This is the rear half of a flow controller's cover. Heights are from the mounting plate, lengths from the middle (inlet negative), depths from the seam.

- **Body:** metal, 16.5 deep, 24 high, from −35 to +45 mm; M3 side threads at ±28.5, 8.5 high. The inlet flange, −45 to −35, 18.5 deep and 24 high, must come off with the case shut.
- **Cap:** 90 × 37 mm, resting at 95.45 high; M3 side threads at ±38.5, 91.5 high, 16.5 deep.
- **Front half:** 2 mm end walls, rebated inside by 1.05 mm, 1.6 mm deep, except beside the label.
- **Socket, inlet end:** 0.3 to 11.9 deep, 47 to 80 high; its lock posts stick out past the end.
- **Label, same end:** 0.3 mm thick, to 13.8 deep, 40.2 to 81.8 high.
- **Coil:** 30 mm across, centred at +24, perhaps 115 °C.

Keep within 21 mm of the seam. Rooms are −10 to 60 °C. Make 4,000 a year.

The lock posts decide how this half goes on: it has to close from behind. The socket opening is therefore cut right to the seam, 12.2 × 33.6 mm, with 0.3 mm round the socket.

It is a PC-ABS moulding with 2 mm walls and 0.5° draft in the closing direction. The inside is 16.5 mm deep, flush with the body and the cap's threads, and the outside 18.5 mm. That leaves 1.5 mm of air beside the coil; the wall's temperature there is still to be tested.

A skirt covers the body's side. It stops 0.1 mm above the plate, so metal sits on it and not plastic, and 0.1 mm behind the flange, which has to come off alone. Over the whole flange the lower edge is at 24.3 mm at the seam, and the draft takes it up to 24.46 mm at the outside. At 24 mm, the flange's own height, there would be no gap, and a moulding only slightly low would pinch it. The raised edge ends at −34.9 mm, where the skirt begins, since the skirt hangs from the side wall. The front half closes over the same flange and needs the same edge, from −45 to −34.9 mm and out to 18.5 mm deep; that is asked of its designer.

A lip 0.95 mm thick and 1.5 mm long enters the front half's rebate and lines up the seam. It pauses at the label, which lies in a recess 0.5 mm deep, below the surface where nothing catches its edge. The recess needs a slide in the mould. Four M3 countersunk screws sit in 6 mm sinks.

The part in FreeCAD (millimetres):

```python
"""Rear case."""

import math

import FreeCAD as App
import Part
from FreeCAD import Vector

LENGTH, WIDTH, HEIGHT = 90, 37, 98
END, SIDE = LENGTH / 2, WIDTH / 2
WALL, DRAFT = 2, 0.5
CLEAR = {3: 3.4, 4: 4.5}
FLANGE_T, BODY_H = 10, 24
BODY_X, BODY_Y = FLANGE_T - END, SIDE - WALL
LOW_SCREW_X, LOW_SCREW_Z = 28.5, 8.5
EDGE_R = 1.8
FILM_T = 0.25
CAP_T = 2.3
CAP_TOP = HEIGHT - FILM_T
CAP_Z = CAP_TOP - CAP_T
TOP_SCREW_X, TOP_SCREW_Z = 38.5, 91.5
CASE_SCREWS = [(s * x, z) for x, z in ((LOW_SCREW_X, LOW_SCREW_Z), (TOP_SCREW_X, TOP_SCREW_Z)) for s in (-1, 1)]
SINK_D = 6
SKIRT_GAP = 0.1
LIP_T, LIP_H = 0.95, 1.5  # lap of the seam
PANEL_W, PANEL_H, PANEL_Z, PANEL_DEPTH = 28, 42, 61, 0.5
SOCKET_Y = 6.1
SOCKET_Z = 63.5
SOCKET_H = 33


def drafted_block(x_min, x_max, z_min, z_max, depth):
    """A block from the seam at y = 0 to depth, drafted on its four sides."""
    inset = depth * math.tan(math.radians(DRAFT))
    return Part.makeWedge(
        x_min, 0, z_min, z_min + inset, x_min + inset,
        x_max, depth, z_max, z_max - inset, x_max - inset,
    )


def upright_edges(block, y):
    """The edges of a drafted block that run along z at y."""
    return [e for e in block.Edges if e.BoundBox.YMin > y - 0.01 and e.BoundBox.XLength < 0.01]


def case_room():
    """The room inside the case half."""
    room = drafted_block(WALL - END, END - WALL, -HEIGHT / 2, 1.5 * HEIGHT, BODY_Y)
    room = room.makeFillet(0.5, upright_edges(room, BODY_Y))
    # the flow body runs out under the outlet end
    top = BODY_H + 0.3
    outlet = drafted_block(0, LENGTH, top - HEIGHT / 2, top, BODY_Y)
    return room.fuse(outlet).removeSplitter()


def seam_lap():
    """The rear half's lip; it pauses at the socket panel."""
    spans = [(1, BODY_H, CAP_Z), (-1, BODY_H, PANEL_Z - PANEL_H / 2), (-1, PANEL_Z + PANEL_H / 2, CAP_Z)]
    lap = []
    for end, low, high in spans:
        x = end * (END - WALL + LIP_T / 2) - LIP_T / 2
        lap.append(Part.makeBox(LIP_T, LIP_H, high - low - 4, Vector(x, -LIP_H, low + 2)))
    return Part.makeCompound(lap)


def panel_recess():
    """The label's recess in the inlet end, with the socket opening."""
    recess = Part.makeBox(END, PANEL_W / 2, PANEL_H, Vector(PANEL_DEPTH - 2 * END, 0, PANEL_Z - PANEL_H / 2))
    socket_h = SOCKET_H + 0.6
    socket = Part.makeBox(WALL + 0.5, 2 * SOCKET_Y, socket_h, Vector(-END, 0, SOCKET_Z - socket_h / 2))
    return recess.fuse(socket)


def case_half():
    half = drafted_block(-END, END, BODY_H, CAP_Z, SIDE)
    half = half.makeFillet(EDGE_R, upright_edges(half, SIDE))
    # gap over the inlet flange, which comes off alone; the edge rises outwards with the draft
    edge, skirt_x = BODY_H + 0.3, BODY_X + SKIRT_GAP
    gap = Part.makeWedge(
        -LENGTH, 0, 0, 0, -LENGTH,
        skirt_x, SIDE, edge, edge + SIDE * math.tan(math.radians(DRAFT)), skirt_x,
    )
    half = half.cut(gap)
    # skirt over the flow body
    skirt = Part.makeBox(
        END - BODY_X - 2 * SKIRT_GAP, WALL, BODY_H + SKIRT_GAP,
        Vector(BODY_X + SKIRT_GAP, SIDE - WALL, SKIRT_GAP),
    )
    half = half.fuse(skirt).removeSplitter()
    half = half.cut(case_room())
    half = half.cut(panel_recess())
    hole_r, sink_r = CLEAR[3] / 2, SINK_D / 2
    inward = Vector(0, -1, 0)
    for x, z in CASE_SCREWS:
        at = Vector(x, SIDE, z)
        half = half.cut(Part.makeCylinder(hole_r, WALL, at, inward))
        half = half.cut(Part.makeCone(sink_r, hole_r, sink_r - hole_r, at, inward))
    return half


result = case_half().fuse(seam_lap()).removeSplitter()
Part.show(result)
```
